Design the piece that locks the main thrust bearing into an actuator's aluminium rear head. When the rod pulls, up to 7,562 N tries to push the bearing out forwards; the joint should be clamped with 20 kN when cold.

Datum is the bearing's front face. The outer ring is 62 mm outside and about 49 mm inside. Ahead of it the head has an M64 x 1 internal thread from 1 to 8 mm, and the piece mustn't stand out beyond 8 mm. A rotor hub, 44 mm across, turns inside it, starting 1 mm ahead of the bearing. Access for tightening is from the front only. It runs warm, inside the sealed body. Yearly need: 400.

The clamp acts evenly all round if the retainer is a threaded ring. I turn it from C45 steel tube, with the M64 x 1 thread cut in the same work.

A nose of 61.5 mm, 1.2 mm long, reaches past the thread's run-out and presses on the outer ring alone. The 54 mm bore leaves 5 mm round the turning hub. At 7.5 mm long the ring ends 0.5 mm inside the head.

About 5 mm of full thread is engaged. Taking half of it as metal, 20,000 / (π x 64 x 2.5) = 40 MPa of shear, which both steel and aluminium bear.

Four blind holes of 2.5 mm in the front face take a pin spanner. Their 29.2 mm radius puts them midway between bore and thread root, and at 4 mm deep they leave the clamping face whole.

The spanner must have four hardened pins. Tightened cold, at a friction of 0.12, the ring needs about 160 N m for 20 kN: 160,000 / (4 x 29.2) = 1,370 N on each pin. Pressing a third of the way down the hole, that bends the pin with about 1,200 MPa, which hardened steel bears. A common spanner's two pins would see 2,400 MPa and break.

The part in CadQuery (millimetres):

```python
"""Bearing retainer."""

import math
import cadquery as cq

SMALL_EDGE = 0.3
DRILL_POINT = 140
RETAINER_THREAD = 64
RETAINER_THREAD_CHAMFER = 0.7
RETAINER_BORE = 54
RETAINER_L = 7.5
RETAINER_NOSE_D, RETAINER_NOSE_L = 61.5, 1.2
RETAINER_PIN_R, RETAINER_PIN_D, RETAINER_PIN_DEPTH = 29.2, 2.5, 4


def point_depth(d):
    return d / 2 / math.tan(math.radians(DRILL_POINT / 2))


def drilled(d, depth):
    """A drilled blind hole, down from z = 0."""
    return (
        cq.Workplane("XZ")
        .polyline([(0, 0), (d / 2, 0), (d / 2, -depth), (0, -depth - point_depth(d))])
        .close()
        .revolve(360, (0, 0), (0, 1))
    )


nose = cq.Workplane("XY").circle(RETAINER_NOSE_D / 2).extrude(RETAINER_NOSE_L)
ring = (
    cq.Workplane("XY", origin=(0, 0, RETAINER_NOSE_L))
    .circle(RETAINER_THREAD / 2)
    .extrude(RETAINER_L - RETAINER_NOSE_L)
    .edges("%CIRCLE")
    .chamfer(RETAINER_THREAD_CHAMFER)
    .union(nose)
    .cut(cq.Workplane("XY").circle(RETAINER_BORE / 2).extrude(RETAINER_L))
    .edges("%CIRCLE")
    .edges(cq.selectors.RadiusNthSelector(0))
    .chamfer(SMALL_EDGE)
)

# for a pin spanner
pin_hole = drilled(RETAINER_PIN_D, RETAINER_PIN_DEPTH).val()
pin_holes = (
    cq.Workplane("XY", origin=(0, 0, RETAINER_L))
    .polarArray(RETAINER_PIN_R, 0, 360, 4)
    .eachpoint(lambda loc: pin_hole.moved(loc))
)

result = ring.cut(pin_holes)
```
